- Closes one end of the oil tank of an outdoor 100 kVA transformer.
- Datum: the end's vertical axis, at the top of the tank floor.
- Below: the floor plate, with a round edge of 176 mm radius. Above: the underside of the tank's rim, 770 mm up.
- At each side a flat cooling wall of 1.5 mm sheet arrives, lying 168 to 169.5 mm from the axis.
- A lifting hook of 8 mm plate sits at the crown, over the top 125 mm. Two hooks lift 600 kg, so each pulls up with 2.9 kN, 58 mm outside the crown.
- Room: parts inside reach 157 mm from the axis. Nuts under the rim begin at 181 mm.
- Test pressure 0.3 bar. Oil up to 100 °C, outside air −45 to +40 °C, rain.
- 300 a year.

The end must hold hot oil at 0.3 bar, join two flat walls and take a lifting hook.

**Shape.** A half cylinder carries the pressure mostly as tension: 0.03 × 170 / 3 = 1.7 MPa. A flat end of the same 3 mm sheet would bend: with clamped edges, 0.03 × 336² / (2 × 3²) = 188 MPa.

**Making.** S235 welds readily to the floor, rim and walls. The blank is a plain rectangle, 529 × 770 mm, laser-cut and rolled once, so it needs no press tool.

**Sizes**
- The outside radius is 170 mm and the inside 167 mm. The edges therefore cover the full thickness of the cooling walls, which butt against them.
- The floor projects 6 mm beyond the shell, a ledge for an outside fillet weld.
- Inside, 10 mm remain to the nearest part. Outside, the rim's nuts stay 11 mm clear.
- The height of 770 mm fills the space between floor and rim, so both close on square edges.

The model, in build123d:

```python
"""Tank end."""

from build123d import *

CUT = Mode.SUBTRACT
TANK_R = 170
TANK_H = 770
TANK_T = 3


def both(half):
    return -half, half


def boss(d, span, spots=((0, 0),), axis="Z", mode=Mode.ADD):
    """Cylinders along an axis; spots are the two other coordinates, in the order x, y, z."""
    middle = sum(span) / 2
    centres = [{"X": (middle, u, v), "Y": (u, middle, v), "Z": (u, v, middle)}[axis] for u, v in spots]
    with Locations(*centres):
        Cylinder(d / 2, abs(span[1] - span[0]), rotation={"X": (0, 90, 0), "Y": (90, 0, 0), "Z": (0, 0, 0)}[axis], mode=mode)


def drill(d, spots=((0, 0),), axis="Z", span=both(10000)):
    boss(d, span, spots, axis, CUT)


def ring(outer, bore, span):
    boss(outer, span)
    drill(bore)


with BuildPart() as part:
    ring(2 * TANK_R, 2 * (TANK_R - TANK_T), (0, TANK_H))
    split(bisect_by=Plane.YZ)

result = part.part
```
